- Holds one pivot of a robot's rear swing arm under the floor.
- Datum: the robot's middle plane and the pivot axis, which runs across the robot.
- The floor is 23 mm above the axis. Three M8 bolts can pass up through aluminium seats 14 mm across, at 30, 100 and 125 mm from the middle, in line above the axis. Each may be tightened to 9 kN.
- The pivot pin stands on a 24 mm collar against an upright face 146.75 mm from the middle, and points outward. An M8 screw holds it from the inside.
- The arm pulls with up to 2.2 kN along the robot, 18 mm outside that face.
- Stones, mud and salt from the wheels.
- 200 a year.

An angle of 5 mm S355, laser-cut and bent once on R6.5, joins floor and pin.

The pull acts 65 mm outside the bolt at 100 mm. With only the two outer bolts, 25 mm apart, the outermost would have to resist 2.2 × 65 / 25 = 5.7 kN by friction, and the bracket would turn. So the flange runs on to the bolt at 30 mm. Each outer bolt then takes 2.2 × 135 / (70 + 95) = 1.8 kN, which 9 kN just holds at a friction of 0.2.

The flange is 44 mm wide at the outermost bolt and tapers from there, by way of 39 mm at the bolt at 100 mm, to 24 mm at its inner end. The upright leg is twisted by 2.2 kN × 20.5 mm, measured to its middle, = 45 N m, about 130 MPa of shear in 44 × 5 mm.

The pin's hole is 8.2 mm, close on its screw, because it places the arm; the floor holes are 9 mm. Lower corners have R20. Tumbling breaks the edges so that the powder coat covers them.

CAD program (build123d, mm):

```python
"""Pivot bracket. About the pivot axis, on the face that the pin stands on. The inner bolt keeps the arm's pull from turning it."""

from build123d import *

FLOOR_Z = 223
BRACKET_FIX_X = (30, 100, 125)
PLATE, BEND_R = 5, 6.5  # the sheet's thickness and the bend's inside radius
BOSS_L = 24
PIVOT_PLAY = 0.25
COLLAR_T = 5
PIVOT_HOLE = 8.2
SWING_Z = 200
SWING_X = 165
CLEAR = {3: 3.4, 4: 4.5, 5: 5.5, 6: 6.6, 8: 9, 10: 10.2}
X = Vector(1, 0, 0)
Z = Vector(0, 0, 1)
BOTH = (1, -1)
PIVOT_SPAN = BOSS_L + 2 + 2 * PIVOT_PLAY


def outline(*points):
    """A flat face through (x, y) points; a third number rounds that corner."""
    face = Face(Wire.make_polygon([p[:2] for p in points]))
    for p in points:
        if len(p) > 2:
            face = face.fillet_2d(p[2], [face.vertices().sort_by_distance(p[:2])[0]])
    return face if face.normal_at().Z > 0 else -face


def bent(t, r, *points):
    """The edge view of bent sheet from the corners of its middle line; r is the inside radius."""
    points = [Vector(p) for p in points]
    ways = [(q - p).normalized() for p, q in zip(points, points[1:])]
    sides = []
    for side in BOTH:
        sides.append([])
        for p, a, b in zip(points, ways[:1] + ways, ways + ways[-1:]):
            corner = p + Z.cross(a + b) * (side * t / 2 / (1 + a.dot(b)))
            turn = a.cross(b).Z * side
            sides[-1].append((corner.X, corner.Y, r if turn > 0 else r + t) if abs(turn) > 1e-9 else (corner.X, corner.Y))
    return outline(*sides[0], *sides[1][::-1])


def bore(start, way, d, depth):
    return Solid.make_cylinder(d / 2, depth, Plane(start, z_dir=way))


def cut(*solids, frame=None):
    """Takes solids from the piece that is being built; frame is the piece's own place, if they stand in the robot's."""
    add([frame.inverse() * s if frame else s for s in solids], mode=Mode.SUBTRACT)


BRACKET_X = SWING_X - PIVOT_SPAN / 2 - COLLAR_T
BRACKET_W, BRACKET_TIP_W = 44, 24  # the flange tapers to its inner bolt

top, w = FLOOR_Z - SWING_Z - PLATE / 2, BRACKET_W / 2
tip, full = BRACKET_FIX_X[0] - BRACKET_TIP_W / 2 - BRACKET_X, BRACKET_FIX_X[1] - BRACKET_X
with BuildPart() as bracket:
    extrude(Plane.XZ * bent(PLATE, BEND_R, (tip, top), (-PLATE / 2, top), (-PLATE / 2, -w)), w, both=True)
    for s in BOTH:
        extrude(outline((tip, s * BRACKET_TIP_W / 2), (full, s * w), (tip, s * w)), top + PLATE, dir=Z, mode=Mode.SUBTRACT)
    fillet(bracket.edges().filter_by(Axis.X).group_by(Axis.Z)[0], 20)
    fillet(bracket.edges().filter_by(Axis.Z).group_by(Axis.X)[0], 10)
    cut(bore((0, 0, 0), -X, PIVOT_HOLE, PLATE), *(bore((x - BRACKET_X, 0, top - PLATE / 2), Z, CLEAR[8], PLATE) for x in BRACKET_FIX_X))

result = bracket.part
```
